Behind the dial of a wall instrument stand two slender pointer shafts. The dial is lowered over both at once, by hand and without a view of them, and must then guide each shaft near its pointer. This piece does the catching and the guiding.

Distances are from the dial's front face:

- Dial: aluminium sheet 0.61 mm thick with a 3 mm hole. The piece must stay in it for good.
- Shaft: 1 mm where it runs, with a tip under 0.8 mm across that may stand 0.8 mm off centre.
- The shaft's thicker body, 2.4 mm with a 0.3 mm bevel, ends 0.9 mm behind the face and must keep some end float.
- The pointer's hub begins 1.2 mm in front.
- The driving torque is tiny. The front is in plain sight.
- 100,000 a year.

Catching comes first. A 45 degree funnel at the rear opens to 2.6 mm, so a tip under 0.8 mm across still enters when it stands 0.9 mm off centre. The funnel also clears the shaft's bevelled body and leaves it about 0.4 mm of end float.

In front of the funnel the bore is 1.2 mm, for a 1 mm shaft. It is only 0.86 mm long, so a slightly tilted shaft doesn't bind.

The piece is a rivet. A head 5.6 mm across and 0.7 mm high lies on the dial, a 3 mm seat fills the hole, and the rear edge is flared to 3.6 mm behind the sheet. The head hides the rim of the hole and leaves 0.5 mm to the pointer's hub.

Brass C260 is ductile enough for cold heading and flaring. Nickel gives the visible head its finish.

The part in OpenSCAD (millimetres):

```openscad
// Bush.

$fn = 96;

DIAL_T = 0.61;
// the seat in the dial's hole, and its flared edge
SEAT_D = 3;
PEEN_D = 3.6;
PEEN_H = 0.25;
BEARING_D = 1.2;
BUSH_D = 5.6;
BUSH_H = 0.7;
FUNNEL = 0.7;
HEAD_R = 0.25;  // rounding of the head's top edge

eps = 0.01;

// The head stands on z = 0, and the seat is peened over behind the dial.
module head() {
    rotate_extrude()
        hull() {
            square([BUSH_D / 2, BUSH_H - HEAD_R]);
            square([BUSH_D / 2 - HEAD_R, BUSH_H]);
            translate([BUSH_D / 2 - HEAD_R, BUSH_H - HEAD_R])
                circle(r = HEAD_R);
        }
}

module seat() {
    translate([0, 0, -DIAL_T - eps])
        cylinder(d = SEAT_D, h = DIAL_T + 2 * eps);
}

module peen() {
    translate([0, 0, -DIAL_T - PEEN_H])
        cylinder(d = PEEN_D, h = PEEN_H);
}

// The bearing hole, with its funnel mouth at the peened end
depth = BUSH_H + DIAL_T + PEEN_H;

module bore() {
    translate([0, 0, -DIAL_T - PEEN_H])
        rotate_extrude()
            polygon([
                [0, -eps],
                [BEARING_D / 2 + FUNNEL + eps, -eps],
                [BEARING_D / 2, FUNNEL],
                [BEARING_D / 2, depth + eps],
                [0, depth + eps],
            ]);
}

difference() {
    union() {
        head();
        seat();
        peen();
    }
    bore();
}
```
